- Basin in which two ultrasonic discs turn ozone water into mist. Datum: pole axis at the head's underside, +x forward.
- Four legs below, M4 studs 8 long, tops at z = 30.5: (42, ±25), (94, ±22).
- Discs at (54, 0) and (90, 0), in seals 24.4 mm across and 8.2 high, squeezed to 7. From below, three 2.9 mm screws hold each at 17 mm radius, one pointing away from the other disc; opening 16 mm.
- Level switch, M8, at (72, 22). Drain plug, M8 x 14, at (72, -21), seated at z = 4.3.
- Rear hose fittings (y, z): M5 feed (15, 49); M10 x 1 overflow (0, 71), which sets the level.
- Lid on a soft gasket at z = 162: x = 27 to 169, y = ±46.5; M3 at (68, ±41.5), (122, ±41.5). Its baffle hangs over the rear disc: x = 41.5 to 71.5, y = ±32, underside at z = 136.
- Room: metal wall up to x = 26, open behind the hose fittings; metal deck up to z = 10.5, open for the drain and the discs' screws from x = 58 to 86 and y = 10 to 29 on both sides, with a 7 mm screwdriver hole at (37, 0); shell's nose inside at x = 109 + 0.39z.
- 300 a year; tooling may be spread over three years.

Ozone, water and many fittings on one watertight basin call for a moulding. ASA bears the ozone, and 900 pieces in three years carry the mould.

Walls are 2 mm and the floor 3. The sides have 1 degree of draft, and the front leans with the shell, so the basin widens upward and leaves its tool. A 3 mm flange round the rim gives the gasket an unbroken seat. Above the overflow, the front fountain has 91 mm to the rim, and the rear one 65 mm to the lid's baffle.

Each disc's seat stands down from the floor with its three screw bosses, so a disc is changed from below. Feet with M4 inserts stand on the legs.

The overflow's thread would find little hold in 2 mm, so a pad thickens the rear wall to 5.5 behind both fittings. The drain is a long boss from the floor to z = 4.3, where its plug can be reached from outside. Threads are tapped after moulding.

CAD program (FreeCAD, mm):

```python
"""Chamber."""

import FreeCAD as App
import Part
from FreeCAD import Vector
from math import atan2, cos, degrees, hypot, radians, sin, sqrt, tan

INSERT = {3: (4, 5), 4: (5, 6)}  # diameter and length of the heat-set inserts
PILOT_D, BOSS_D = 2.3, 6.5  # for 2.9 thread-forming screws
FEED_THREAD, RETURN_THREAD = 5, 10  # M5 and M10 x 1
FLOAT_THREAD = 8
CREASE_LEAN = 18.5
NOSE_LEAN = 21.5
HEAD_BLEND = 10
SHELL_FLOOR = 2.5
DRAFT = 0.6
INSIDE_R = 1  # where the mouldings' walls meet
DECK_T = 6
DECK_TOP = SHELL_FLOOR + DECK_T
BULKHEAD_T = 2
LEG_L = 20
LEG_STUD = 8
LEGS = [(x, side * y) for x, y in ((42, 25), (94, 22)) for side in (-1, 1)]  # the chamber's
CHAMBER_RIM, CHAMBER_WALL, SEAT_H, CHAMBER_DRAFT = 162, 2, 7, 1
CHAMBER_FLOOR, CHAMBER_FLANGE, PORT_PAD, SEAT_WALL = 3, 3, 5.5, 2.5
CHAMBER_Z = DECK_TOP + BULKHEAD_T + LEG_L + SEAT_H
CHAMBER_REAR, CHAMBER_HALF, CHAMBER_CREASE, CHAMBER_NOSE, CHAMBER_R = 32, 35, 100, 117, 6
RIM_REAR, RIM_HALF, RIM_CREASE, RIM_NOSE = 27, 46.5, 143, 169  # the chamber's flange and its lid
DISC_X = (54, 90)
DISC_SEAL_D = 25
DISC_OPEN_D = 16
RETAINER_R = 17
FLOAT_AT, DRAIN_AT, DRAIN_D, DRAIN_BORE = (72, 22), (72, -21), 13, 6
DRAIN_THREAD = 8
DRAIN_CORE = 6.8
DRAIN_TAP = 16
DRAIN_HEAD = 3.5
FLAT_SEAL_SET = 0.8
DRAIN_Z = DRAIN_HEAD + FLAT_SEAL_SET
INLET_AT = (15, 49)
OVERFLOW_AT = (0, 71)
CHAMBER_THREADS = [(INLET_AT, FEED_THREAD), (OVERFLOW_AT, RETURN_THREAD)]
LID_SCREW_X, LID_SCREW_Y = (68, 122), 41.5
LID_SCREWS = [(x, side * LID_SCREW_Y) for x in LID_SCREW_X for side in (-1, 1)]
Z = Vector(0, 0, 1)


def slope(angle):
    return tan(radians(angle))


def polar(r, angle, centre=(0, 0)):
    return (centre[0] + r * cos(radians(angle)), centre[1] + r * sin(radians(angle)))


def bow_radius(half, bow):
    return (half**2 + bow**2) / (2 * bow)


def d_plan(z, rear, half, crease, nose, corner, blend, inset=0, lean=0):
    """A level section with flat sides and a round nose, drawn in by inset; lean is the nose's, in degrees."""
    r = bow_radius(half, nose - crease)
    centre, r, half, rear = nose - r, r - inset / cos(radians(lean)), half - inset, rear + inset
    corner, blend = corner - inset, blend - inset
    run = sqrt((r - blend) ** 2 - (half - blend) ** 2)
    turn = degrees(atan2(half - blend, run))
    front, back = centre + run, rear + corner

    def line(a, b):
        return Part.LineSegment(Vector(*a, z), Vector(*b, z)).toShape()

    def arc(a, b, c):
        return Part.Arc(Vector(*a, z), Vector(*b, z), Vector(*c, z)).toShape()

    nose_left, nose_right = polar(r, turn, (centre, 0)), polar(r, -turn, (centre, 0))
    return Part.Wire([
        line((front, half), (back, half)),
        arc((back, half), polar(corner, 135, (back, half - corner)), (rear, half - corner)),
        line((rear, half - corner), (rear, corner - half)),
        arc((rear, corner - half), polar(corner, 225, (back, corner - half)), (back, -half)),
        line((back, -half), (front, -half)),
        arc((front, -half), polar(blend, -(turn + 90) / 2, (front, blend - half)), nose_right),
        arc(nose_right, (centre + r, 0), nose_left),
        arc(nose_left, polar(blend, (turn + 90) / 2, (front, half - blend)), (front, half)),
    ])


def between(*sections):
    return Part.makeLoft(list(sections), True, True)


def drawn(r, centre, z, depth, sweep=360):
    """A round boss, extruded down from z with draft: it narrows as it goes."""
    return Part.makeCone(r - depth * slope(DRAFT), r, depth, Vector(*centre, z - depth), Z, sweep)


def edges_on(body, z):
    """The edges that lie in a level plane."""
    return [e for e in body.Edges if abs(e.BoundBox.ZMin - z) < 0.01 and abs(e.BoundBox.ZMax - z) < 0.01]


SEAT_Z = CHAMBER_Z - SEAT_H
DISCS = list(zip(DISC_X, (180, 0)))
RETAINER_SCREWS = [polar(RETAINER_R, turn + a, (x, 0)) for x, turn in DISCS for a in (0, 120, 240)]


def chamber_plan(z, inset=0):
    rise = z - CHAMBER_Z
    grow = rise * slope(CHAMBER_DRAFT)
    outline = (CHAMBER_REAR - grow, CHAMBER_HALF + grow, CHAMBER_CREASE + rise * slope(CREASE_LEAN), CHAMBER_NOSE + rise * slope(NOSE_LEAN))
    return d_plan(z, *outline, CHAMBER_R, HEAD_BLEND, inset, NOSE_LEAN)


def rim_plan(z):
    return d_plan(z, RIM_REAR, RIM_HALF, RIM_CREASE, RIM_NOSE, CHAMBER_R, HEAD_BLEND)


def chamber_port(y, z):
    """A place on the chamber's back."""
    return Vector(CHAMBER_REAR - (z - CHAMBER_Z) * slope(CHAMBER_DRAFT), y, z)


def on_seat_root(edge):
    """Whether an edge runs where a disc's seat meets the chamber's underside."""
    reach = RETAINER_R + BOSS_D / 2 + 0.1
    return any(
        all(abs(v.Z - CHAMBER_Z) < 0.5 and hypot(v.X - x, v.Y) < reach for v in edge.Vertexes)
        for x in DISC_X
    )


def chamber_blank():
    blank = between(chamber_plan(CHAMBER_Z), chamber_plan(CHAMBER_RIM))
    blank = blank.makeFillet(INSIDE_R + CHAMBER_WALL, edges_on(blank, CHAMBER_Z))
    flange = Part.Face(rim_plan(CHAMBER_RIM)).extrude(Z * -CHAMBER_FLANGE)
    blank = blank.fuse(flange).removeSplitter()
    flange_z = CHAMBER_RIM - CHAMBER_FLANGE
    under = [f for f in blank.Faces if abs(f.BoundBox.ZMin - flange_z) < 0.01 and abs(f.BoundBox.ZMax - flange_z) < 0.01][0]
    root = [w for w in under.Wires if not w.isSame(under.OuterWire)][0]
    blank = blank.makeFillet(INSIDE_R, root.Edges)  # under the flange

    # a pair of bosses for the lid's inserts
    top, depth, r = CHAMBER_RIM - 1, INSERT[3][1] + 3, INSERT[3][0] + 0.5
    low = r - depth * slope(DRAFT)
    section = Part.makePolygon([
        Vector(x, -LID_SCREW_Y, z)
        for x, z in ((-r, top), (r, top), (low, top - depth), (-low, top - depth), (-r, top))
    ])
    end = drawn(r, (0, LID_SCREW_Y), top, depth, 180)
    lugs = Part.Face(section).extrude(Vector(0, 2 * LID_SCREW_Y, 0))
    lugs = lugs.fuse([end, end.rotated(Vector(), Z, 180)]).removeSplitter()
    blank = blank.fuse([lugs.translated(Vector(x, 0, 0)) for x in LID_SCREW_X]).removeSplitter()

    # a disc's seat, with its three screw bosses
    seat = drawn(DISC_SEAL_D / 2 + SEAT_WALL, (0, 0), CHAMBER_Z + 1, SEAT_H + 1)
    boss = drawn(BOSS_D / 2, (-RETAINER_R, 0), CHAMBER_Z + 1, SEAT_H + 1)
    seat = seat.fuse([boss.rotated(Vector(), Z, a) for a in (60, 180, 300)]).removeSplitter()
    seats = [seat.rotated(Vector(), Z, turn).translated(Vector(x, 0, 0)) for x, turn in DISCS]
    blank = blank.fuse(seats).removeSplitter()
    blank = blank.makeFillet(INSIDE_R, [e for e in blank.Edges if on_seat_root(e)])

    # feet, with inserts
    feet = [Part.makeCone(INSERT[4][0], INSERT[4][0] + 0.1, SEAT_H, Vector(*p, SEAT_Z)) for p in LEGS]
    inserts = [Part.makeCone(INSERT[4][0] / 2 - 0.08, INSERT[4][0] / 2 - 0.17, LEG_STUD + 0.5, Vector(*p, SEAT_Z)) for p in LEGS]
    blank = blank.fuse(feet).removeSplitter().cut(inserts)
    blank = blank.makeFillet(INSIDE_R, [e for e in edges_on(blank, CHAMBER_Z) if len(e.Vertexes) == 1])  # the feet's roots

    drain = Part.makeCone(DRAIN_D / 2 - 0.35, DRAIN_D / 2, CHAMBER_Z - DRAIN_Z, Vector(*DRAIN_AT, DRAIN_Z))
    blank = blank.fuse(drain).removeSplitter()
    holes = [Part.makeCone(DISC_SEAL_D / 2 + 0.1, DISC_SEAL_D / 2, SEAT_H, Vector(x, 0, SEAT_Z)) for x in DISC_X]
    holes += [Part.makeCylinder(PILOT_D / 2, SEAT_H + 1.2, Vector(*p, SEAT_Z)) for p in RETAINER_SCREWS]
    return blank.cut(holes)


def chamber_room():
    floor = CHAMBER_Z + CHAMBER_FLOOR
    room = between(chamber_plan(floor, CHAMBER_WALL), chamber_plan(CHAMBER_RIM + 1, CHAMBER_WALL))

    # thickens the wall for the barbs' threads
    height = OVERFLOW_AT[1] - floor + 10
    x, y = PORT_PAD, (INLET_AT[0] + 18) / 2
    x2, y2 = x - height * slope(CHAMBER_DRAFT), y - height * slope(CHAMBER_DRAFT)
    pad = Part.makeWedge(-x, 0, -y, -y2, -x2, x, height, y, y2, x2)
    pad.Placement = App.Placement(
        Vector(CHAMBER_REAR, (INLET_AT[0] + OVERFLOW_AT[0]) / 2 - 1, floor),
        App.Rotation(Vector(1, 0, 0), 90),
    )
    room = room.cut(pad).removeSplitter()
    room = room.makeFillet(INSIDE_R, edges_on(room, floor))

    bores = []
    for places, d in (([(x, 0) for x in DISC_X], DISC_OPEN_D), ([FLOAT_AT], FLOAT_THREAD + 0.3)):
        bores += [Part.makeCylinder(d / 2, CHAMBER_FLOOR + 1, Vector(*p, CHAMBER_Z - 0.5)) for p in places]
    bores.append(Part.makeCone(DRAIN_BORE / 2, DRAIN_BORE / 2 + 0.4, floor + 2, Vector(*DRAIN_AT, -1)))
    depth = INSERT[3][1] + 1.5
    bores += [Part.makeCylinder(INSERT[3][0] / 2 - 0.1, 2 * depth, Vector(*p, CHAMBER_RIM - depth)) for p in LID_SCREWS]
    return room.fuse(bores)


chamber = chamber_blank().cut(chamber_room())
inward = Vector(1, 0, slope(CHAMBER_DRAFT)).normalize()
holes = [
    Part.makeCylinder(thread / 2, 4 * PORT_PAD, chamber_port(*place) - inward * (2 * PORT_PAD), inward)
    for place, thread in CHAMBER_THREADS
]
holes.append(Part.makeCylinder(DRAIN_THREAD / 2, DRAIN_TAP, Vector(*DRAIN_AT, DRAIN_Z)))
holes.append(Part.makeCylinder(DRAIN_CORE / 2, CHAMBER_Z, Vector(*DRAIN_AT, DRAIN_Z)))

result = chamber.cut(holes).removeSplitter()
Part.show(result)
```
